Twelve of these in each field robot carry the payload deck's supports and a cross brace through a thin plastic lid, so that the lid itself is never clamped. Each stands on a 5 mm aluminium frame, over an 8.7 mm hole whose lower 0.9 mm is filled by an M6 nut's shank, and an M6 screw through it clamps with up to 6 kN. Round it, on the frame, lie a 2 mm rubber ring that is to be squeezed to 1.6 mm and then the 2 mm lid, whose hole is 15.5 mm; 600 are needed a year.

Its height decides whether the ring seals or the lid is crushed: 1.6 mm of rubber and 2 mm of lid make 3.6 mm. Turning holds that well, and the part is turned and parted off from 6061 bar.

The body is 14 mm in diameter, so it has 0.75 mm of play in the lid's hole. Outside the 8.7 mm hole, 94 mm2 rest on the frame. At 6 kN that is 63 MPa, which the aluminium frame bears.

A spigot below, 8.6 mm across and 3 mm long, centres the spacer in the frame's hole and keeps it in place while the lid is lowered. It ends 1.1 mm above the nut's shank, so the load always goes through the shoulder. Its tip is chamfered to find the hole. The bore is 6.6 mm for the M6, which leaves the spigot a 1 mm wall.

The part in CadQuery (millimetres):

```python
"""Lid spacer. Carries a corner block or the brace on the top frame, through the lid."""

import cadquery as cq

LID_WALL = 2
SPACER_D = 14
LID_SEAL_GAP = 1.6
CLEAR = {2: 2.2, 3: 3.4, 4: 4.5, 5: 5.5, 6: 6.6, 8: 9}
CLINCH = {4: (5.4, 7.9, 2), 6: (8.7, 11, 4)}  # shank, body, height

SPACER_H = LID_SEAL_GAP + LID_WALL
SPACER = [(CLINCH[6][0] / 2 - 0.3, -3), (CLINCH[6][0] / 2 - 0.05, -2.7), (CLINCH[6][0] / 2 - 0.05, 0), (SPACER_D / 2, 0), (SPACER_D / 2, SPACER_H)]

result = (
    cq.Workplane("XZ")
    .polyline([(0, SPACER[0][1]), *SPACER, (0, SPACER_H)])
    .close()
    .revolve(360, (0, 0), (0, 1))
    .faces(">Z")
    .workplane(origin=(0, 0, SPACER_H))
    .hole(CLEAR[6])
)
```
